Outside the case of a turn counter, a gear must bring in the drive. It meshes with a 48-tooth acetal gear, module 1, 20°, at 54.2 mm centres, and must make 0.8 turn for each of that gear's turns.

Datum is this gear's outer face. The acetal gear covers −1.3 to +4.7 mm, counting inward. The axle is 4 mm with a flat 1.5 mm from its centre, and a clip on it stops the gear at the datum. A bush flange stands at +10.75 mm.

The drag is light, the speed up to 80 r/min, and no oil may be used here. The air may be damp. Make 5,000 a year in a mould that opens in two halves.

A 0.8 ratio from 48 teeth needs 60 here. Nylon runs quietly and dry against acetal, and two different plastics wear each other less than two alike. Nylon swells in damp air: PA6 grows by about 1.2% at 80% humidity, which is 0.36 mm on the 30 mm pitch radius. The centres stand 0.2 mm wider than the 54 mm the teeth call for, and the usual 0.25 mm of tip clearance and the lash take up the rest, to about 0.45 mm in all. In air that stays near saturation PA6 grows by 2% or more, at least 0.6 mm, and the gears would bind; such a place needs the gear in PA12, which takes up far less water.

The teeth are 4.5 mm wide and, with the gear against its clip, lie wholly within the mating gear's face. Slid in by the 0.55 mm that the bush flange allows, they still have 4.15 mm in mesh. A 2 mm deep pocket leaves a 2.5 mm web.

So thin a gear would wobble on a 4 mm axle, so the hub is 10.2 mm long. It stops 0.55 mm short of the bush flange, and that also limits how far the gear can slide. The D-shaped bore drives the axle by its flat. It is closest at the outer face, about 4.05 mm, and opens inward for draft.

The model, in build123d:

```python
"""Counter gear."""

from math import acos, cos, degrees, radians, sin, tan
from build123d import *

def polar(r, angle, at=(0, 0)):
    return at[0] + r * cos(radians(angle)), at[1] + r * sin(radians(angle))


MODULE = 1
PRESSURE_ANGLE = 20
MOULD_LASH = 0.1
COUNTER_Z = 60  # 0.8 turn for each turn of the 48-tooth gear
GEAR_WALL = 2.5
AXLE_D = 4
AXLE_FLAT = 1.5
COUNTER_W = 4.5
COUNTER_HUB_L = 10.2
UP = (Align.CENTER, Align.CENTER, Align.MIN)


def outline(*corners):
    """A polygon; a corner (x, y, r) is rounded."""
    with BuildSketch() as sketch:
        Polygon(*[c[:2] for c in corners], align=None)
        for x, y, r in (c for c in corners if len(c) == 3):
            fillet(sketch.vertices().sort_by_distance((x, y, 0))[0], r)
    return sketch.sketch


def turned(*corners):
    """An outline of (radius, z) revolved about z."""
    with BuildPart() as part:
        with BuildSketch(Plane.XZ):
            add(outline(*corners))
        revolve(axis=Axis.Z)
    return part.part


def prism(shape, plane, start, end):
    """A sketch extruded between two distances from a plane."""
    with BuildPart() as part:
        with BuildSketch(plane.offset(start)):
            add(shape)
        extrude(amount=end - start)
    return part.part


def d_hole(d, height):
    with BuildSketch() as sketch:
        Circle(d / 2)
        split(bisect_by=Plane.YZ.offset(height), keep=Keep.BOTTOM)
    return sketch.sketch


def teeth(z, lash, module=MODULE, tip=None, point=None, only=None):
    """An involute gear's outline with tooth 0 on +x. Teeth that drop into mesh end in a point."""
    pitch = module * z / 2
    base, root, tip = pitch * cos(radians(PRESSURE_ANGLE)), pitch - 1.25 * module, tip or pitch + module
    roll = lambda r: degrees(tan(acos(base / r)) - acos(base / r))
    flank = lambda r, side: polar(r, side * (90 / z - degrees(lash / 2 / pitch) + roll(pitch) - roll(max(r, base))))
    start = max(base, root - 0.1)
    with BuildSketch() as tooth:
        with BuildLine():
            for side in (-1, 1):
                ThreePointArc(*[flank(r, side) for r in (start, (start + tip) / 2, tip)])
            (Polyline if point else ThreePointArc)(flank(tip, -1), (point or tip, 0), flank(tip, 1))
            Polyline(flank(start, 1), flank(root - 0.5, 1), flank(root - 0.5, -1), flank(start, -1))
        make_face()
    with BuildSketch() as gear:
        Circle(root)
        with Locations(*[Rot(0, 0, 360 * k / z) for k in only or range(z)]):
            add(tooth.sketch)
    return gear.sketch


def recess(r0, r1, face, floor):
    """A drafted ring pocket in a moulding."""
    lean = 0.03 * abs(floor - face)
    return turned((r0, face), (r1, face), (r1 - lean, floor, 0.6), (r0 + lean, floor, 0.6))


def axle_bore(length, turns=(0,)):
    """A moulded D bore that fits the counter's axle at z = 0."""
    wider = 0.02 + 0.01 * length
    with BuildPart() as bore:
        with BuildSketch(Plane.XY.offset(length)), Locations(*[Rot(0, 0, turn) for turn in turns]):
            add(d_hole(AXLE_D + 2 * wider, AXLE_FLAT + wider))
        extrude(amount=-length, taper=0.55)
    return bore.part


with BuildPart() as gear:
    add(prism(teeth(COUNTER_Z, MOULD_LASH), Plane.XY, 0, COUNTER_W))
    add(recess(3.5, MODULE * COUNTER_Z / 2 - 4, COUNTER_W, GEAR_WALL), mode=Mode.SUBTRACT)
    Cone(4.2, 4, COUNTER_HUB_L, align=UP)
    add(axle_bore(COUNTER_HUB_L), mode=Mode.SUBTRACT)

result = gear.part
```
